- The sole on which a walking toy stands, one foot at a time. The toy needs 40,000 a year.
- Datum: the leg's centre line.
- The leg is a plate 3 mm thick, on edge fore and aft. Its lower edge bears from 8.5 ahead of the datum to 12.5 behind, and has a sprung tab 11.4 long and 3 deep, centred 2 mm behind.
- The leg stands 23.7 mm to one side of the toy's middle and leans 10 degrees each way.
- The other supports are two wheels, 108 mm behind the crank axis and 38 mm either side of the middle. The centre of mass is on the middle line, 55 mm behind that axis.
- The toy tilts back in mid-step, so it stands on the part's rear end until the leg's line meets the floor 2.5 mm behind the crank axis.
- Load: 50 N from a leaning hand, at worst all on the tip of the toe.
- Room: 20 mm to each side, 30 mm ahead and behind.

The heel settles whether the toy falls over. Its tip stands at most about 20 mm behind the crank axis. The line from there to the opposite wheel crosses the middle at 20 + 88 x 23.7 / 61.7 = 54 mm, just ahead of the centre of mass at 55 mm. A heel 5 mm longer would move the crossing to 57 mm, and the toy could tip.

The outline is a toe of 10 mm radius and a heel of 7.5, with centres 20 mm apart and tangent sides between. It reaches 20 mm ahead and 17.5 behind.

Laser-cut 3 mm plywood is strong enough only if its face grain runs from toe to heel. With 50 N on the toe's tip, 11.5 mm beyond the leg's edge, the bending stress is 575 / 30 = 19 MPa. Three-ply bears some 40 MPa along its face grain, but only about 10 MPa across it, where the toe would snap off. The feet must therefore all be laid lengthwise with the grain on the sheet.

The slot is 3 x 11.2 mm, 0.2 shorter than the leg's tab, so the tab's prongs hold the foot on. The tab ends flush with the sole.

The part in build123d (millimetres):

```python
"""Foot."""

import math
from build123d import *

PLY = 3  # slots are cut to the thickness of the batch
WIDE_TAB = 11.4
GRIP = 0.2  # a slot is so much shorter than its tab
BOOT_BACK = 2
TOE_R, HEEL_R, FOOT_SPAN = 10, 7.5, 20

taper = math.degrees(math.asin((TOE_R - HEEL_R) / FOOT_SPAN))
toe, heel = Vector(0, -FOOT_SPAN / 2), Vector(0, FOOT_SPAN / 2)
right, left = Vector(1, 0).rotate(Axis.Z, taper), Vector(-1, 0).rotate(Axis.Z, -taper)
with BuildPart() as foot:
    with BuildSketch():
        with BuildLine():
            front = ThreePointArc(toe + left * TOE_R, toe - Vector(0, TOE_R), toe + right * TOE_R)
            back = ThreePointArc(heel + right * HEEL_R, heel + Vector(0, HEEL_R), heel + left * HEEL_R)
            Line(front @ 1, back @ 0)
            Line(back @ 1, front @ 0)
        make_face()
        with Locations((0, BOOT_BACK)):
            Rectangle(PLY, WIDE_TAB - GRIP, mode=Mode.SUBTRACT)
    extrude(amount=PLY)

result = foot.part
```
